A 1.5 kg battery pack, 84 x 200 mm below with edges rounded to 8 mm, is strapped on a drone's deck and needs a soft seat under a 1 mm rubber mat. From the pack's centre, x outboard, the deck is open inboard of x = -34 for 70 mm fore and aft, and has two service openings from x = -22 to 30, each from about 16 to 70 mm fore or aft. Button heads 5.7 mm wide and 1.65 mm high stand at (-16, 0), (18, ±8), (-16, ±87) and (40.74, ±70). The seat stays on the deck when plugs below are serviced. Straps rise at x = 42; ten seats a year.

The seat has to spread the pack's weight, clear seven screw heads and leave the openings free. Foam 4 mm thick does that: with the mat, the pack rests 5 mm above the deck, well over the 1.65 mm heads, and the foam takes up vibration.

The outline is 76 x 186 mm. That is a little more than the flat part of the pack's underside, 68 x 184 mm, and it ends at x = 38, short of the straps. Within it the pad follows the deck's openings, so it becomes a frame with a bar across the middle. Nobody has to peel it off to reach the plugs.

Round each of the five screws within the outline a 6.6 mm hole is cut, so the head neither presses into the foam nor tilts the pack, and a driver still reaches it. The other two heads, at x = 40.74, reach 0.1 mm inside the pad's outer edge, and the soft foam gives way by that much. The laser cuts all of this from flat sheet in one pass, and the pad is taped to the deck.

The model, in OpenSCAD:

```openscad
// Pack pad.

$fn = 96;
eps = 0.01;

HATCH = [216, 140, 24];
HATCH_TONGUE = [[48, 13], [110, 18]];  // lays the plugs and fuses open; a tongue holds each leg's posts
STRAP_RAIL_W = 12;  // each pack's straps pull on a rail across the hatch, and on two slots
LEG_X = 69;
LEG_BASE_SCREWS = [[-7, 0], [27, -8], [27, 8]];
HANGER_SCREW = [62, 87];
PACK = [84, 200, 72];
PACK_X = 78;
PACK_R = 8;
PACK_PAD = [76, 186, 4];
STRAP_RAIL_X = PACK_X - PACK[0] / 2 + PACK_R;  // the rail begins under the edge of the pack's flat underside

function corners(x, y) = [[-x, -y], [x, -y], [x, y], [-x, y]];

POSTS = concat(
    [for (s = [1, -1], p = LEG_BASE_SCREWS) [s * (LEG_X + p[0]), s * p[1]]],
    corners(HANGER_SCREW[0], HANGER_SCREW[1])
);

module rounded_rectangle(x, y, r) {
    offset(r = r)
        square([x - 2 * r, y - 2 * r], center = true);
}

module hatch() {
    offset(r = 6) offset(delta = -6)
        difference() {
            rounded_rectangle(HATCH[0], HATCH[1], HATCH[2]);
            for (a = [0, 180])
                rotate(a)
                    polygon(concat(
                        [for (p = HATCH_TONGUE) [p[0], -p[1]]],
                        [HATCH_TONGUE[1], HATCH_TONGUE[0]]
                    ));
            for (s = [-1, 1])
                translate([s * (STRAP_RAIL_X + STRAP_RAIL_W / 2), 0])
                    square([STRAP_RAIL_W, HATCH[1] + 2 * eps], center = true);
        }
}

// Round the hatch and clear of the screws' heads, so that it stays on for all service.
module pack_seat() {
    difference() {
        rounded_rectangle(PACK_PAD[0], PACK_PAD[1], 6);
        translate([-PACK_X, 0]) {
            hatch();
            for (p = POSTS)
                translate(p)
                    circle(r = 3.3);
        }
    }
}

linear_extrude(height = PACK_PAD[2])
    pack_seat();
```
